We need the axle that carries both free-running wheels of a small pool cleaner. It passes through two bushes in the hull with 8.1 mm bores, whose outer faces lie 124.7 mm to each side of the middle. Outside each bush runs a plastic wheel with a hub 14.7 mm long and an 8.2 mm bore. Leave the wheels about 1 mm of sideways play in all. Beyond each hub there is room for a retainer 13 mm across and 8 mm deep, and a wheel must come off with a screwdriver.

On land each wheel may carry 30 N, acting 137 mm from the middle. It all lives in chlorinated or salt water. We build 30,000 cleaners a year, with one axle in each.

The load is small: 30 N × (137 − 124.7) mm = 370 N mm at the bush, about 7 MPa in an 8 mm bar. Corrosion and the end fixing decide the rest.

I take 316 stainless bright bar, because its drawn surface can serve as the bearing and only the ends need work. An M4 thread in each end takes a screw and a 12 mm washer, which is wider than the wheel's bore. The 8 mm diameter leaves 2 mm of metal round that thread. It is tapped 12 mm deep, more than an M4 × 10 screw uses.

Bushes and hubs add up to 249.4 + 2 × 14.7 = 278.8 mm. A length of 280 mm therefore leaves 1.2 mm of play, and the screws clamp on the axle, not on the wheels. The axle turns freely in its bushes, so one screwdriver alone only spins it: a second must hold the screw at the other end. Whichever screw gives first frees its wheel, and the other wheel then draws out with the axle. The bar is faced, chamfered 0.5 mm and tapped at both ends on a lathe.

The part in FreeCAD (millimetres):

```python
"""Axle."""

import FreeCAD as App
import Part
from FreeCAD import Vector

AXLE_D, AXLE_L, AXLE_TAP = 8, 280, 12

axle = Part.makeCylinder(AXLE_D / 2, AXLE_L, Vector(0, 0, -AXLE_L / 2))
axle = axle.makeChamfer(0.5, [e for e in axle.Edges if isinstance(e.Curve, Part.Circle)])

tap_z = AXLE_L / 2 - AXLE_TAP
bore = Part.makeCylinder(2, AXLE_TAP, Vector(0, 0, tap_z)).multiFuse([
    Part.makeCylinder(1.65, 3, Vector(0, 0, tap_z - 3)),
    Part.makeCone(0, 1.65, 0.6, Vector(0, 0, tap_z - 3.6)),
])  # M4
axle = axle.cut(bore).cut(bore.mirror(Vector(0, 0, 0), Vector(0, 0, 1)))

result = axle
Part.show(result)
```
